- Closes the hand opening through which a welder threads wire into a feeder.
- Datum: the opening's lower corner on the hinge side; x away from the hinge, z up.
- Opening: 156 × 94 mm, corners 6 mm, in a flat 2 mm sheet. The door lies on the outside of it.
- Hinge: axis at x −12, made for a 2 mm door; its leaf has 3.3 mm rivet holes at x 6, z 19 and 75.
- Latch: bought quarter-turn type with an M16 body and a cam reaching 26 mm from its centre, which must catch behind the sheet.
- Opened by hand at every wire change; no tools.
- Spatter from outside; no other load.
- One per machine, 400 a year.

Spatter must not fly straight in, so the door overlaps the opening by 8 mm on every side. That makes it 172 × 110 mm with 14 mm corners. There is no gasket, so fine dust can still creep in.

It is a flat blank of 2 mm 5052, the thickness that the hinge is made for, laser cut and powder coated. It weighs about 172 × 110 × 2 × 2.68 × 10⁻⁶ = 0.1 kg, which the small hinge carries easily.

The latch goes in a Ø16.3 hole at x 138, halfway up. From there the 26 mm cam reaches x 164, which is 8 mm behind the sheet beyond the opening's edge. Two 3.3 mm holes match the hinge leaf.

The part in CadQuery (millimetres):

```python
"""Feeder door. The brief's datum lies at x 60, z 16 here, and the door's outer face at y 36."""

import cadquery as cq

FEED_HEIGHT = 126
FEED_Y = (-56, 32)
SIDE_T = 2
FEED_WINDOW, DOOR_LAP, FEED_DOOR_Y = (60, 216, 16, 110, 6), 8, FEED_Y[1] + 2 * SIDE_T
HINGE_AT = (48, FEED_DOOR_Y + 3)
RIVET_HOLE = 3.3
LATCH_AT, LATCH_M = (198, FEED_HEIGHT / 2), 16
DOOR_RIVETS = [(HINGE_AT[0] + 18, LATCH_AT[1] - 28), (HINGE_AT[0] + 18, LATCH_AT[1] + 28)]

x0, x1, z0, z1, r = FEED_WINDOW

door = (
    cq.Workplane("XZ", origin=(0, FEED_DOOR_Y, 0))
    .center((x0 + x1) / 2, (z0 + z1) / 2)
    .rect(x1 - x0 + 2 * DOOR_LAP, z1 - z0 + 2 * DOOR_LAP)
    .extrude(SIDE_T)
    .edges("|Y")
    .fillet(r + DOOR_LAP)
)
door = (
    door.faces("<Y")
    .workplane(origin=(0, 0, 0))
    .pushPoints(DOOR_RIVETS)
    .hole(RIVET_HOLE)
)
door = (
    door.faces("<Y")
    .workplane(origin=(0, 0, 0))
    .pushPoints([LATCH_AT])
    .hole(LATCH_M + 0.3)
)

result = door
```
